A camera head has to swing 90° each way from upright over a round deck of 60 mm radius that lies 14.5 mm below the tilt axis. This part carries the head, and 2,000 are needed a year for indoor use. Take the tilt axis and its midpoint as datum. At +26.3 mm a servo horn offers a flat face with four M3 threads on a 14 mm circle and a 5.6 mm screw head in the middle. At the other end is a bearing of 8 mm outside diameter and 4 mm width, with a 9.5 mm flange that seats facing inward at -28.2 mm. The servo and its mount between them sweep 42 mm from the axis. The camera stack stands on four 10 mm standoffs on a 14 mm circle, and its first wide plate must pass outside the deck's rim. Loads are 50 N toward the axis and 1.5 N m about it.

The swing sets both main sizes. Arms 25 mm wide with round ends keep 2.0 mm above the deck in every position. A web 52 mm from the axis puts the wide plate at 62 mm, 2 mm outside the rim, and still clears the servo's mount.

I laser-cut it from 1.9 mm 5052-H32 and bend both arms, 52.6 mm apart inside. At the web's middle the holes leave 10.6 mm of width. The 50 N push makes 570 N mm there, or 89 MPa, under half of yield. If the whole 1.5 N m twisted the web, the shear would be about 57 MPa beside a screw hole.

The hubs are reamed in line to 8.02 mm after anodising, so the coat can't spoil the bearing's slip fit. Both arms get the same hub and screw holes. The horn's screw head passes through one, and the bracket can go on either way round.

CAD program (CadQuery, mm):

```python
"""U-bracket. The tilt axis is y; the web lies on top."""

from math import cos, radians, sin
import cadquery as cq

SHEET = 1.9  # nearest stock gauge to 2 mm
BEND_R = SHEET
BEND_OUT = BEND_R + SHEET
M3_CLOSE = 3.2
SPARE_HOLE = 3
HUB_D, HUB_R = 8, 7  # the usual servo hub: a centre hole, and four holes on a 14 circle
BRACKET_W, BRACKET_SPAN, BRACKET_H = 25, 52.6, 52
ARM_HOLES, WEB_HOLE = (18, 35), 19
IDLER_D = 8
IDLER_SEAT = IDLER_D + 0.02  # a slip fit, in both arms so that the bracket goes on either way round


def polar(r, angle):
    return r * cos(radians(angle)), r * sin(radians(angle))


def circle_of(r, count=4, start=0):
    return [polar(r, start + 360 * k / count) for k in range(count)]


def bend_block(span, top, r):
    return (
        cq.Workplane("XY", origin=(0, 0, -BRACKET_H))
        .box(BRACKET_W, span, BRACKET_H + top, centered=(True, True, False))
        .edges("|X and >Z")
        .fillet(r)
    )


arm_outline = (
    cq.Workplane("XZ")
    .moveTo(-BRACKET_W / 2, BRACKET_H + 1)
    .lineTo(-BRACKET_W / 2, 0)
    .threePointArc((0, -BRACKET_W / 2), (BRACKET_W / 2, 0))
    .lineTo(BRACKET_W / 2, BRACKET_H + 1)
    .close()
    .pushPoints([(0, 0)])
    .circle(IDLER_SEAT / 2)
    .pushPoints(circle_of(HUB_R))
    .circle(M3_CLOSE / 2)
    .pushPoints([(0, z) for z in ARM_HOLES])
    .circle(SPARE_HOLE / 2)
    .extrude(BRACKET_SPAN, both=True)
)

web_holes = (
    cq.Workplane("XY", origin=(0, 0, BRACKET_H))
    .circle(HUB_D / 2)
    .pushPoints(circle_of(HUB_R))
    .circle(M3_CLOSE / 2)
    .pushPoints(circle_of(WEB_HOLE, 2, 90))
    .circle(SPARE_HOLE / 2)
    .extrude(-SHEET)
)

bracket = (
    bend_block(BRACKET_SPAN + 2 * SHEET, BRACKET_H, BEND_OUT)
    .cut(bend_block(BRACKET_SPAN, BRACKET_H - SHEET, BEND_R))
    .intersect(arm_outline)
    .cut(web_holes)
)

result = bracket
```
